The user holds a pipette by this tube, which also houses the sliding sleeve that throws off the tip. Heights count from its lower end.
- Body above: M14 x 0.75 external thread, 6.5 mm long, with a 13.1 mm pilot below it and a shoulder at 93 mm; 15.5 mm outside, to be flush. The thread is timed, so that the panels engraved on the tube come to the pipette's side.
- Sleeve: 11.15 mm across up to 14.5 mm, then 13.05 mm; it slides 4 mm down and needs guiding at both diameters.
- Return spring round the sleeve: 12.75 mm outside, 11.45 inside, seated at 4.5 mm, 3 to 4 N.
- Drive frame inside: 13.05 mm across, to be steadied sideways.
- Nose piece below: 13.2 mm across, 0.2 mm away.
- Side load: 20 N, 22 mm below the lower end.
- At most 15 g.
- Unscrewed by hand and washed in soap or 70% isopropanol.
- 4,000 a year.

Fifteen grams rules out steel: at about 4.7 cm³ it would weigh 38 g, and aluminium weighs 13 g. I turn it from 6061 tube and anodise it for the washing and the sliding sleeve.

One 13.2 mm bore serves sleeve, spring and frame, with 0.075 mm a side round the two that need steadying. At the bottom it closes to an 11.3 mm mouth, 4.5 mm long. The mouth guides the thin end of the sleeve, and its inner face is the spring's seat.

The wall is 1.15 mm, and 0.75 mm outside the thread. That is the weak place: 20 N x 108 mm / 122 mm³ = 18 MPa, which is little for this alloy.

Over the last 9.5 mm the outside curves in to 13.3 mm, to meet the nose piece. The rims are broken by 0.2 mm for the hand. The outlines of two panels are engraved on one side, 0.08 mm deep. The thread must start at the same angle to them on every tube, or they miss the pipette's side when it is screwed home.

CAD program (build123d, mm):

```python
"""Barrel."""

from math import radians, tan
from build123d import *

UP = (Align.CENTER, Align.CENTER, Align.MIN)
R = 7.75
BARREL_Z = 65
FOOT = 158
WAIST_R = 6.65
SHOULDER_L = 9.5
EDGE_BREAK = 0.2
PANEL_Y, PANEL_ENDS, SEAM_W, SEAM_DEPTH = 4.2, (71.5, 80.5), 0.4, 0.08  # the seams of two side panels, engraved
MOUTH = 11.3
MOUTH_L = 4.5
BARREL_BORE = 13.2
BARREL_THREAD = 14
THREAD_L = 6.5

top, thread, bore = FOOT - BARREL_Z, BARREL_THREAD / 2, BARREL_BORE / 2
with BuildPart() as barrel:
    with BuildSketch(Plane.XZ):
        with BuildLine():
            TangentArc((R, SHOULDER_L), (WAIST_R, 0), tangent=(0, -1))
            Polyline((WAIST_R, 0), (MOUTH / 2 + EDGE_BREAK, 0), (MOUTH / 2, EDGE_BREAK / tan(radians(30))), (MOUTH / 2, MOUTH_L), (bore, MOUTH_L), (bore, top - THREAD_L - 0.5),
                     (thread, top - THREAD_L - 0.5), (thread, top), (R, top), (R, SHOULDER_L))
        make_face()
    revolve(axis=Axis.Z)
    rims = barrel.edges().filter_by(GeomType.CIRCLE).group_by(Axis.Z)
    chamfer([rims[end].sort_by(SortBy.RADIUS)[-1] for end in (0, -1)], EDGE_BREAK)
    with BuildPart(mode=Mode.SUBTRACT):
        with BuildSketch(Plane.YZ):
            for start, end in ((-1, PANEL_ENDS[0]), (PANEL_ENDS[1], top + 1)):
                with Locations((0, (start + end) / 2)):
                    Rectangle(2 * PANEL_Y + SEAM_W, end - start + SEAM_W)
                    Rectangle(2 * PANEL_Y - SEAM_W, end - start - SEAM_W, mode=Mode.SUBTRACT)
        extrude(amount=R + 1)
        Cylinder(R - SEAM_DEPTH, top + 2, align=UP, mode=Mode.SUBTRACT)

result = barrel.part
```
